A removable panel closes the upper right side of an outdoor equipment station, next to a hose reel. The datum is the centre of the frame opening; x is level and y is up.

- Opening: 1080 × 750 mm between tubes. The panel sits inside it, its inner face 5 mm below the tubes' outer faces.
- Welded tabs take an M5 screw in each corner, 28 mm in from both edges of the opening.
- A slip ring 135 mm across, centred at (0, −35), pokes out through the panel. The reel's motor needs air through the same place.
- A hood covers it with six M5 screws: (±110, 169), (±110, −349) and (±145, −90).
- The hood's cavity is 250 mm wide, and 400 mm high where it is deepest, about (0, −90).
- No load but wind and handling. 60 a year.

The panel is a flat 2 mm sheet of DC01, 1076 × 746 mm, which leaves 2 mm all round for powder coat and weld error. It lies below the tubes' faces, so they protect its edges and it needs no folds. It weighs under 12 kg, so one person can lift it off.

One window, 200 × 300 mm, serves both the slip ring and the air. It is centred at (0, −75) and clears the ring by 32 mm at the sides and 42 mm above. Most of its spare height is below, as an air way, and it stays inside the hood's cavity. Its corners have a 20 mm radius.

All ten screw holes are 5.5 mm. They are laser cut in the same run as the outline, so hood and window stay in register.

The model, in FreeCAD:

```python
"""Upper side panel."""

import math
import FreeCAD as App
import Part
from FreeCAD import Vector

SIDES = (1, -1)
CLEARANCE = {3: 3.4, 4: 4.5, 5: 5.5, 6: 6.6, 8: 9, 10: 11, 12: 13.5, 16: 17.5}
DEPTH, TOP_Z = 1200, 1760
TUBE = 60
HEADER_Z = TOP_Z - TUBE
RIGHT_RAIL_Z = 920
PANEL_T, PANEL_GAP = 2, 2
TAB_HOLE = 28
HOOD_W, HOOD_H, HOOD_DEPTH, HOOD_SLOPE, HOOD_FOOT = 250, 400, 62, 55, 24
HOOD_Z = 1235


def corners(w, h):
    return [Vector(i * w / 2, j * h / 2, 0) for i in SIDES for j in SIDES]


sin = lambda angle: math.sin(math.radians(angle))
cos = lambda angle: math.cos(math.radians(angle))


def panel_holes(w, h):
    """A screw at each corner, and one more on each side of a tall panel."""
    return [Vector(i * (w / 2 - TAB_HOLE), j * (h / 2 - TAB_HOLE), 0) for i in SIDES for j in ((1, 0, -1) if h > w else SIDES)]


HOOD_RAKE = (HOOD_DEPTH - PANEL_T - 3 * PANEL_T * (1 - cos(HOOD_SLOPE))) / sin(HOOD_SLOPE)
HOOD_END = HOOD_H / 2 + 3 * PANEL_T * sin(HOOD_SLOPE) + HOOD_RAKE * cos(HOOD_SLOPE)
HOOD_HOLES = [*corners(HOOD_W - 30, 2 * HOOD_END + HOOD_FOOT + 4),
    *(Vector(s * (HOOD_W / 2 + 3 * PANEL_T + HOOD_FOOT / 2 + 2), 0, 0) for s in SIDES)]


def plate(w, h, t, r):
    """A centred plate, with its upright edges rounded by r."""
    box = Part.makeBox(w, h, t, Vector(-w / 2, -h / 2, 0))
    upright = [e for e in box.Edges if e.BoundBox.ZLength > t / 2]
    return box.makeFillet(r, upright)


# The opening in the frame, and the height of its centre
low, high = RIGHT_RAIL_Z + TUBE / 2, HEADER_Z
w, h = DEPTH - 2 * TUBE, high - low
panel_z = (low + high) / 2

sheet = plate(w - 2 * PANEL_GAP, h - 2 * PANEL_GAP, PANEL_T, 3)

hood = Vector(0, HOOD_Z - panel_z, 0)
seats = panel_holes(w, h) + [hood + seat for seat in HOOD_HOLES]
cuts = [Part.makeCylinder(CLEARANCE[5] / 2, PANEL_T, seat) for seat in seats]
cuts.append(plate(200, 300, PANEL_T, 20).translated(Vector(0, HOOD_Z + 15 - panel_z, 0)))  # for the slip ring and the reel motor's air

result = sheet.cut(cuts)
Part.show(result)
```
